Two sheet covers, 1.5 mm thick, meet at the front of a robot's column and leave an 18 mm slot between them. Nothing travels in its lowest part, which must be closed, flush with the covers. The same piece ties the covers' feet together.

Heights count from the top of the foot plate, depths from the covers' outer face, widths from the slot's centre.

- Close the slot from the deck, at -10, up to 90 mm.
- Cover screws: M3 at ±15, heights 6 and 74.
- Foot plate: front edge 6 mm deep; M3 screws come up 6 mm through it at ±7, 12 mm deep.
- With the covers off, a hex key must pass straight through at 12 mm to the robot's right (left as seen from the front), heights 13 and 36, to a coupling behind.
- A bearing block begins 30.5 mm deep.
- It must bear a person leaning on the covers, about 100 N.
- Indoor use, visible from the front. 100 needed a year.

One piece has to be a flush strip in the slot and a solid anchor behind it. I mill both from one block of 6061: a body 44 mm wide, 16 mm deep and 90 mm high behind the covers, with a tongue 17.4 mm wide standing 1.5 mm forward, level with their faces. The tongue leaves 0.3 mm to each cover and to the deck, so paint and tolerances don't jam it.

The tongue runs down in front of the foot plate with 1.5 mm between them, while the body stands on the plate. Two M3 threads, 8 mm deep, take the screws from below.

The body's width puts the cover screws at ±15 in solid metal, and its 16 mm depth gives it a stable foot and stays well short of the bearing block. Two 5.5 mm holes pass the key; the right cover hides them when it is on.

Two set-ups on the mill make the shape, a jig places the foot holes, and paint matches it to the covers.

The model, in FreeCAD:

```python
"""Slot filler. Here z counts from the floor, and the foot plate's top is at 305. The covers' outer face is at x = -20, depth runs toward +x, and +y is the robot's right."""

import FreeCAD as App
import Part
from FreeCAD import Vector

SKIN = 1.5
DECK_Z = 295
FRONT_X = -20
SLOT_W, SLOT_Z = 18, (395, 1497)
SEAM = 0.3
COVER_SCREW_Z = 311
FILLER_SCREW_Z = 379
FILLER_Y = 15
FOOT_T = 10
FOOT_Z = DECK_Z + FOOT_T
KEY_Y, KEY_ZS = 12, (318, 341)  # a key reaches the coupling's clamp screws through filler and bearing block
METRIC = {2: (0.4, 2.4, 3.8), 2.5: (0.45, 2.9, 4.5), 3: (0.5, 3.4, 5.5), 4: (0.7, 4.5, 7), 5: (0.8, 5.5, 8.5), 6: (1, 6.6, 10), 8: (1.25, 9, 13)}
INWARD = Vector(1, 0, 0)
UP = Vector(0, 0, 1)


def block(xs, ys, zs):
    return Part.makeBox(xs[1] - xs[0], ys[1] - ys[0], zs[1] - zs[0], Vector(xs[0], ys[0], zs[0]))


def drill(shape, places, direction, d, depth):
    return shape.cut([Part.makeCylinder(d / 2, depth, p, direction) for p in places])


def tap(shape, places, direction, m, depth):
    """A blind thread, with its tap drill two pitches deeper."""
    shape = drill(shape, places, direction, m, depth)
    return drill(shape, places, direction, m - METRIC[m][0], depth + 2 * METRIC[m][0])


x = FRONT_X + SKIN
FILLER_FEET = [Vector(FRONT_X + 12, s * 7, FOOT_Z) for s in (-1, 1)]
KEY_WAYS = [Vector(x, KEY_Y, z) for z in KEY_ZS]

filler = block((x, x + 16), (-22, 22), (FOOT_Z, SLOT_Z[0]))
filler = filler.fuse(block((FRONT_X, x + 3), (SEAM - SLOT_W / 2, SLOT_W / 2 - SEAM), (DECK_Z + SEAM, SLOT_Z[0]))).removeSplitter()
filler = drill(filler, [Vector(x, s * FILLER_Y, z) for s in (-1, 1) for z in (COVER_SCREW_Z, FILLER_SCREW_Z)], INWARD, 3, 16)
filler = tap(filler, FILLER_FEET, UP, 3, 8)
filler = drill(filler, KEY_WAYS, INWARD, 5.5, 16)

result = filler
Part.show(result)
```
